A linear carriage is pushed along by a ball nut, and this piece joins the two, for thrusts up to 4.8 kN. The nut's body is 28 mm in diameter and up to 47 mm long; its flange bears on the front face, with M5 screws at the corners of a square on a 38 mm circle. The nut must be free to line up with the screw's fixed bearing. The screw's axis runs 19 mm below a flat in the carriage, at the root of a channel 40.4 mm wide and 4 mm deep. Below the channel, guide blocks leave 41 mm. The carriage has M5 screws 15 mm either side of the axis, 21 and 43 mm behind the front face, and dowel holes at 32 mm. Underneath, 20 mm below the axis, a sensor target hangs on two M3 screws 25 mm apart, 27 mm behind the front face. We build 300 a year.

The channel sets the width: 40 mm leaves 0.2 mm at each side there, and 0.5 mm between the guide blocks. The housing is milled from 6061-T6, 48 mm long and 39 mm high, and anodised.

The nut isn't centred by its bore. That is 28.4 mm, so the nut can shift 0.2 mm any way and is held by its flange alone once the screw has set its line. The walls beside it are 5.8 mm thick.

The thrust goes into the carriage through two 5 mm dowels, pressed 6 mm into the top: 4,800 / (2 × 19.6) = 122 MPa if they took it all. Four M5 screws clamp the joint and take the tipping moment, 4.8 kN × 19 mm = 91 N m. Their threads are 9.7 mm deep, so that even the drilled ends stop above the bore.

Outline and bore are cut from one zero, which keeps the axis parallel to the top.

CAD program (CadQuery, mm):

```python
"""Nut housing. x runs across, y to the back and z up; the front face lies at y = -37, and the screw's axis at x = 0, z = 41."""

import cadquery as cq

AXIS_Z = 41
HOUSING_W = 40
HOUSING_Y = -37
HOUSING_L = 48
HOUSING_Z = 21
HOUSING_TOP = 60
NUT_PLAY, HOUSING_THREAD = 0.4, 9.7  # the nut's room to line up with the fixed bearing, and the depth of the threads above its seat
LEAD_IN = 0.5
FLAG_L = 52
FLAG_SCREW_X = 12.5
FLAG_GAP = 1
NUT_D = 28
NUT_PCD = 38
THREAD_PITCH = {3: 0.5, 5: 0.8}
REAM_BEVEL = 0.3
DOWEL_L = 12
DOWEL_PRESS = 4.98
FLAG_Y = HOUSING_Y + FLAG_GAP + FLAG_L / 2
SIDES = (-1, 1)

FRONT = cq.Workplane("XZ", origin=(0, HOUSING_Y, AXIS_Z))
TOP = cq.Workplane("XY", origin=(0, HOUSING_Y, HOUSING_TOP))
BOTTOM = cq.Workplane(cq.Plane(origin=(0, FLAG_Y, HOUSING_Z), xDir=(1, 0, 0), normal=(0, 0, -1)))


def tap(size, depth):
    """Sizes of a blind thread and the drilled hole that the tap follows."""
    pitch = THREAD_PITCH[size]
    return dict(diameter=size - pitch, cboreDiameter=size, cboreDepth=depth, depth=depth + 2 * pitch)


def housing_places(dowels=False):
    return [(s * 15, y) for s in SIDES for y in ((32,) if dowels else (21, 43))]


housing = (
    cq.Workplane("XY", origin=(0, HOUSING_Y, HOUSING_Z))
    .box(HOUSING_W, HOUSING_L, HOUSING_TOP - HOUSING_Z, centered=(True, False, False))
    .edges("|Y")
    .fillet(1)
)

# the nut bears on its flange, and the screw centres it
seat_d = NUT_D + NUT_PLAY
housing = (
    housing.copyWorkplane(FRONT)
    .pushPoints([(0, 0)])
    .cskHole(seat_d, seat_d + 2 * LEAD_IN, 90)
)

# nut screws, at 45 degrees round the screw's axis
housing = (
    housing.copyWorkplane(FRONT)
    .polarArray(NUT_PCD / 2, 45, 360, 4)
    .cboreHole(**tap(5, 12))
)

# carriage screws
housing = (
    housing.copyWorkplane(TOP)
    .pushPoints(housing_places())
    .cboreHole(**tap(5, HOUSING_THREAD))
)

# dowels: drilled, then reamed and bevelled
housing = (
    housing.copyWorkplane(TOP)
    .pushPoints(housing_places(dowels=True))
    .hole(round(DOWEL_PRESS) - 0.2, DOWEL_L / 2 + 1)
    .copyWorkplane(TOP)
    .pushPoints(housing_places(dowels=True))
    .cskHole(DOWEL_PRESS, DOWEL_PRESS + 2 * REAM_BEVEL, 90, DOWEL_L / 2)
)

# flag screws
housing = (
    housing.copyWorkplane(BOTTOM)
    .pushPoints([(s * FLAG_SCREW_X, 0) for s in SIDES])
    .cboreHole(**tap(3, 7))
)

result = housing
```
